Design the front cover of a tow tractor, which hides the steering gear and carries the lamps; 150 a year, indoors. Datum: the floor under the rear axle, x to the tail, z up.

It stands on a deck at z = 440, inside a skirt whose nose is at x = -1460, with a 900 mm bow, 135 mm corners and sides closing in at 5.5° from a width of 940 mm at x = -760. A dash at x = -1200 closes its back. Four steel angles, bonded to its inside, hold it: two are screwed to the deck and two to the dash. Under it a steering motor reaches z = 806; the top may reach 950. The steering column, in a cover 186 mm wide, leans back through the top, where its cover reaches forward to x = -1305.

It holds two 100 mm headlamps at y = ±140 and two 94 mm indicators at y = ±274, all at z = 695 on M20 studs, turned outward by 8° and 18°. A 22 mm stop button goes on top at (-1310, 150).

A large, light shell at 150 a year suits vacuum forming: one tool, one side. I use ABS, painted, with a mean wall of 3.5 mm.

The direction of draw settles the shape. Formed nose down in a hollow tool, the shell is about 260 mm deep; drawn upward it would be about 455. The sides already close in at 5.5°, and the top slopes by about 1°. That is little, but the shell shrinks away from a hollow tool's walls, so it releases.

The lamps sit in flared pockets. Their walls open by 32° and 40°, which is more than the lamps' 8° and 18° of turn, so nothing undercuts. A panel sunk 9 mm joins the headlamps under a brow.

The faces stand 14 and 22 mm inside the skirt, and the foot ends 2 mm above the deck. The crowned top, about 900 mm high, clears the motor. A notch 196 mm wide, open to the rear, leaves 5 mm on each side of the column. Lamp and button holes are cut after forming.

The part in CadQuery (millimetres):

```python
"""Cowl."""

import math
import cadquery as cq

BOTH = (-1, 1)  # left, right


def polar(r, angle, centre=(0, 0)):
    return centre[0] + r * math.cos(math.radians(angle)), centre[1] + r * math.sin(math.radians(angle))


NOSE = -1460
DECK = 440
SIDE = 470  # half the width of the chassis
BOW_R, CORNER_R, TAPER = 900, 135, 5.5  # plan of the nose, and the angle at which its sides close in
SEAM = -760  # where the skirt ends
WALL = 3.5
COVER_FOOT = DECK + 2
COWL_END, COWL_TOP, COWL_SHOULDER, COWL_DRAFT = -1185, 896, 826, 0.02
BAND_IN, COWL_IN = 14, 22  # how far the lower band and the upper face stand inside the skirt
COWL_LEAN = [(430, 0), (560, 1), (690, 8), (800, 25), (920, 62)]  # height, set-back of the nose
BAND_LINE = [(-1470, 550), (-1300, 574), (-1135, 664)]  # side view of the crease
LAMP_Z, PANEL_DEEP, PANEL_END = 695, 9, (-1376, 262, 22)  # the end wall: x, y, angle
PANEL_LINE = [(-1460, 608), (-1360, 636), (-1360, 738), (-1460, 810)]  # side view of the sunk panel: sill and brow
HEADLAMP, INDICATOR = (-1398, 140, 8, 100, 32), (-1367, 274, 18, 94, 40)  # x and y of the seat, splay, diameter, flare of the pocket
LAMP_HOLE = 20.5
COLUMN_NOTCH = (-1314, 98, 40)  # front, half width, corner radius
STOP_BUTTON, STOP_HOLE = (-1310, 150), 22.5


def side_y(x, inset=0):
    """Half the width of the tapered front at x."""
    return SIDE + (x - SEAM) * math.tan(math.radians(TAPER)) - inset / math.cos(math.radians(TAPER))


def corner_angle(back=0):
    """Where the bow runs into the corner, seen from the bow's centre."""
    gap = side_y(NOSE + back + BOW_R, CORNER_R) * math.cos(math.radians(TAPER))
    return math.degrees(math.asin(gap / (BOW_R - CORNER_R))) - TAPER


def nose_plan(inset, end, back=0, z=0):
    """Plan of the nose as far as x = end: bow, two corners and two tapered sides."""
    a, centre = corner_angle(back), (NOSE + back + BOW_R, 0)
    hub = polar(BOW_R - CORNER_R, 180 - a, centre)
    p, q, r = polar(BOW_R - inset, 180 - a, centre), polar(CORNER_R - inset, 90 + TAPER, hub), (end, side_y(end, inset))
    middle = polar(CORNER_R - inset, (270 - a + TAPER) / 2, hub)
    flip = lambda v: (v[0], -v[1])
    return (
        cq.Workplane("XY", origin=(0, 0, z))
        .moveTo(*flip(p))
        .threePointArc((NOSE + back + inset, 0), p)
        .threePointArc(middle, q)
        .lineTo(*r)
        .lineTo(*flip(r))
        .lineTo(*flip(q))
        .threePointArc(flip(middle), flip(p))
        .close()
    )


def cowl_face(inset, end):
    return cq.Workplane(obj=cq.Solid.makeLoft([nose_plan(inset, end, back, z).val() for z, back in COWL_LEAN]))


def lamp_place(lamp, side):
    """A lamp's seat: z points out of the cowl."""
    x, y, splay = lamp[:3]
    return cq.Plane((x, side * y, LAMP_Z), xDir=(0, 0, 1), normal=(*polar(1, 180 - side * splay), 0))


def cowl_body(t):
    """All that lies t or more inside the cowl's outer face."""
    end = COWL_END + 40
    crown = (  # crowned top
        cq.Workplane("YZ", origin=(NOSE, 0, 0))
        .moveTo(-SIDE, COWL_SHOULDER - t)
        .threePointArc((0, COWL_TOP - t), (SIDE, COWL_SHOULDER - t))
        .lineTo(SIDE, 0)
        .lineTo(-SIDE, 0)
        .close()
        .val()
    )
    body = cowl_face(COWL_IN + t, end).intersect(
        cq.Solid.extrudeLinear(crown, [], cq.Vector(400, 0, 400 * COWL_DRAFT))
    )
    body = body.edges().filter(lambda e: e.BoundingBox().zmin > 800 and e.Center().x < end - 1).fillet(14 - t)

    first, middle, last = [(x, z - t * slope) for (x, z), slope in zip(BAND_LINE, (1, 1.05, 1.2))]
    below_crease = (
        cq.Workplane("XZ", origin=(0, SIDE, 0))
        .moveTo(*first)
        .threePointArc(middle, last)
        .lineTo(last[0], 0)
        .lineTo(first[0], 0)
        .close()
        .extrude(2 * SIDE)
    )
    band = nose_plan(BAND_IN + t, end, z=COWL_LEAN[0][0]).extrude(300).intersect(below_crease)
    band = (
        band.edges()
        .filter(
            lambda e: e.BoundingBox().zmin > 500
            and e.Center().x < end - 20
            and e.Length() > 20
            and e.BoundingBox().xlen > 1
        )
        .fillet(16 - t)
    )
    body = body.union(band)

    # sunk lamp panel under its brow
    outline = cq.Workplane("XZ", origin=(0, SIDE, 0)).polyline(PANEL_LINE).close()
    if t:
        outline = outline.offset2D(t, "intersection")
    panel = outline.extrude(2 * SIDE)
    for side in BOTH:  # its ends run out in the indicators' pockets
        wall = cq.Plane(
            (PANEL_END[0], side * PANEL_END[1], 0), xDir=(0, 0, 1), normal=(*polar(1, side * PANEL_END[2]), 0)
        )
        panel = panel.cut(cq.Workplane(wall).workplane(offset=t).rect(2000, 2000).extrude(1000))
    panel = panel.cut(cowl_face(COWL_IN + PANEL_DEEP + t, end))
    panel = panel.edges().filter(lambda e: e.geomType() != "LINE" and e.Length() > 400).fillet(2.5 + t)
    body = body.cut(panel)

    # the outermost long edges of the sill and of the brow
    steps = []
    for low, high in ((PANEL_LINE[0][1], LAMP_Z), (LAMP_Z, 800)):
        long_edges = [
            e for e in body.edges().vals() if e.Length() > 400 and low < e.Center().z < high and e.Center().x < -1300
        ]
        steps.append(min(long_edges, key=lambda e: e.Center().x))
    body = body.newObject(steps).fillet(7.5 - t)

    for lamp in (HEADLAMP, INDICATOR):
        flare = math.tan(math.radians(lamp[4]))
        r = lamp[3] / 2 + 2 + t * (math.hypot(1, flare) - flare)
        for side in BOTH:
            pocket = cq.Solid.makeCone(r, r + 70 * flare, 70, pnt=cq.Vector(0, 0, -t))
            body = body.cut(pocket.moved(cq.Location(lamp_place(lamp, side))))
            if lamp is HEADLAMP:
                body = (
                    body.edges()
                    .filter(
                        lambda e: e.IsClosed() and e.Length() > 2 * math.pi * (r + 2) and side * e.Center().y > 0
                    )
                    .fillet(7 - t)
                )
    return body


def column_notch():
    front, half, corner = COLUMN_NOTCH
    length = COWL_END + 20 - front
    return (
        cq.Workplane("XY", origin=(front + length / 2, 0, COWL_SHOULDER))
        .rect(length, 2 * half)
        .extrude(COWL_TOP)
        .edges("|Z and <X")
        .fillet(corner)
    )


def stop_place():
    """On the cowl's crowned top, which rises a little toward the driver."""
    (x, y), rise = STOP_BUTTON, COWL_TOP - COWL_SHOULDER
    radius = (SIDE**2 + rise**2) / (2 * rise)
    up = math.sqrt(radius**2 - y**2)
    return cq.Plane((x, y, COWL_TOP - radius + up + COWL_DRAFT * (x - NOSE)), normal=(-COWL_DRAFT * up, y, up))


room = cq.Workplane("XY").box(400, 2 * SIDE, 600, centered=(False, True, False)).translate((COWL_END - 400, 0, COVER_FOOT))
cowl = cowl_body(0).cut(cowl_body(WALL)).intersect(room).cut(column_notch())
for lamp in (HEADLAMP, INDICATOR):
    for side in BOTH:
        cowl = cowl.cut(cq.Workplane(lamp_place(lamp, side)).circle(LAMP_HOLE / 2).extrude(-2 * WALL))
cowl = cowl.cut(cq.Workplane(stop_place()).circle(STOP_HOLE / 2).extrude(-2 * WALL))

result = cowl
```
